In a firefighting robot's main water pipe, a valve and a flow meter are clamped between two pipe ends so that they can be taken out. This part is the clamping face on one pipe end.

- Pipe: 114.3 mm outside, 3 mm wall, weldable stainless. It ends 3 mm behind the clamping face, which leaves room for a weld inside.
- The clamped units are 156 mm across. A flat seal of 104 mm bore and 156 mm outside, or the valve's own rubber liner, lies against the face.
- Four M12 tie rods run along the units, 84.5 mm from the pipe's axis and at 45° to the vertical. They also centre the units.
- Below the pipe, a flat steel lid lies 82 mm under the axis and must slide out freely.
- Water at up to 16 bar, sometimes dirty; frost.
- 120 a year.

A round flange would have to reach past the rods, to about 97 mm radius, and the lid is only 82 mm below the axis. With the rods at 45°, a square does the job. It measures 156 mm a side, as wide as the clamped units, and clears the lid by 4 mm. Corners of 18 mm radius follow the rod holes.

If the pressure creeps out to the seal's full diameter, 1.6 MPa pushes with 31 kN, or 7.6 kN a rod. I use 15 mm of 304 plate, which welds to the pipe and doesn't rust in standing water.

It is cut from plate, and the four 13 mm rod holes are drilled. The bore slips over the pipe, so the flange can be welded from both sides. It measures 116 mm, as in standard slip-on flanges. Welded pipe may be 0.75% oversize, which makes 115.2 mm, and a closer bore of 114.7 mm would be 0.5 mm too tight for such a pipe. The face outside the bore is still 20 mm wide for the seal.

The part in FreeCAD (millimetres):

```python
"""Pipe flange. Slipped on and welded from both sides; square, since a round one finds no room above the hull's lid."""

import math
import FreeCAD as App
import Part
from FreeCAD import Vector

MAIN_D = 114.3
WAFER_D = 156
CLAMP_T = 15
TIE_R = 84.5
TIE_D = 12


def sin(degrees):
    return math.sin(math.radians(degrees))


def cos(degrees):
    return math.cos(math.radians(degrees))


def circle_of(radius, count, start=0):
    return [(radius * cos(start + 360 * k / count), radius * sin(start + 360 * k / count)) for k in range(count)]


def block(x, y, z, radius=0):
    """A box between the given pairs of coordinates, its upright edges rounded."""
    box = Part.makeBox(x[1] - x[0], y[1] - y[0], z[1] - z[0], Vector(x[0], y[0], z[0]))
    if not radius:
        return box
    upright = [e for e in box.Edges if e.BoundBox.ZLength > (z[1] - z[0]) / 2]
    return box.makeFillet(radius, upright)


def pegs(diameter, z0, z1, places=((0, 0),)):
    """Cylinders from z0 to z1 along each place's z."""
    return [Part.makeCylinder(diameter / 2, z1 - z0, Vector(x, y, z0)) for x, y in places]


TIES = circle_of(TIE_R, 4, 45)

flange = block((-WAFER_D / 2, WAFER_D / 2), (-WAFER_D / 2, WAFER_D / 2), (0, CLAMP_T), 18)
flange = flange.cut(pegs(MAIN_D + 1.7, 0, CLAMP_T))  # 116, since welded pipe may measure 115.2
flange = flange.cut(pegs(TIE_D + 1, 0, CLAMP_T, TIES))

result = flange.removeSplitter()
Part.show(result)
```
